Each end of a guided vehicle's welded chassis is closed by a cross member, 400 a year, which ties two side webs together and carries a removable end cover. Measured from the centreline (y) and the floor (z), the webs end against its inner face at y = ±144 to ±149, z = 90 to 246, deck plates at z = 246 to 254 from y = ±68 to ±156, and caster plates at z = 98 to 106 out to y = ±202, each bringing in up to 900 N; the cover takes four M4 screws at y = ±130, z = 82 and 200, and a soft safety edge in front, z = 22 to 52, glued to the 1.5 mm steel skirt of the vehicle's hood, which stands 1.5 mm ahead of the beam, needs something firm behind it. A steered motor sweeps a 171 mm radius about an upright axis on the centreline, 172 mm behind the inner face, between z = 38 and 118, and a sloped cover dips to z = 226 within y = ±65.

The motor decides the shape: it passes 172 - 171 = 1 mm from the inner face, too little for a welded frame. I therefore open the middle of the beam. One window spans y = ±118 from z = 70 to 200, and a narrower one, y = ±45, runs on down to z = 36, so the motor swings past an opening.

What remains is a frame of 5 mm S235, laser-cut and welded. It widens to y = ±205 at the caster plates, so that their whole edge can be welded. Its lower edge reaches z = 26 across the middle 330 mm, less the rounded corners, and backs the safety edge. Across the narrow window's 90 mm only z = 26 to 36 is left to do so, and the hood's skirt alone bridges the 16 mm above. A notch in the top, y = ±68 down to z = 223, clears the sloped cover by 2.5 mm.

The cover's four M4 holes are tapped in the plate in a jig, so no loose nuts sit behind it.

CAD program (CadQuery, mm):

```python
"""End beam."""

import cadquery as cq

SKIN = 1.5
BASE_X = 555
SKIRT_Z = 24
HOOD_GAP = 1.5  # all round between the welded hood and the welded chassis
HATCH_T = SKIN + HOOD_GAP
DECK_Z = 254
NOSE_Y = 65
NOSE_Z = 228
FLOOR_Z, FLOOR_T, PLATE_T = 30, 3, 5
FLOOR_TOP = FLOOR_Z + FLOOR_T
BEAM_X = BASE_X - HATCH_T - PLATE_T
CASTER_H = 98
SIGNS = (-1, 1)

HATCH_SCREWS = [(j * 130, z) for j in SIGNS for z in (82, 200)]


def mirrored(half):
    """The whole of an outline that is symmetric about u = 0."""
    return half + [(-p[0], *p[1:]) for p in reversed(half)]


def window(u0, u1, v0, v1, r):
    """A cutter through the plate with rounded corners."""
    return (
        cq.Workplane("YZ", origin=(BEAM_X, 0, 0))
        .center((u0 + u1) / 2, (v0 + v1) / 2)
        .rect(u1 - u0, v1 - v0)
        .extrude(PLATE_T)
        .edges("|X")
        .fillet(r)
    )


# its lower edge backs the bumper
outline = mirrored([
    (165, SKIRT_Z + 2, 10),
    (205, CASTER_H - 8, 5),
    (205, CASTER_H + 20, 5),
    (162, 170, 20),
    (162, DECK_Z),
    (NOSE_Y + 3, DECK_Z),
    (NOSE_Y + 3, NOSE_Z - 5, 4),
])
part = (
    cq.Workplane("YZ", origin=(BEAM_X, 0, 0))
    .polyline([p[:2] for p in outline])
    .close()
    .extrude(PLATE_T)
)
for y, z, r in (p for p in outline if len(p) == 3):
    corner = cq.selectors.NearestToPointSelector((BEAM_X + PLATE_T / 2, y, z))
    part = part.edges(corner).fillet(r)

part = part.cut(window(-118, 118, 70, 200, 20))
part = part.cut(window(-45, 45, FLOOR_TOP + 3, 80, 5))  # the traction motor swings by here

screw_holes = (
    cq.Workplane("YZ", origin=(BEAM_X, 0, 0))
    .pushPoints(HATCH_SCREWS)
    .circle(4 / 2)
    .extrude(PLATE_T)
)
result = part.cut(screw_holes)
```
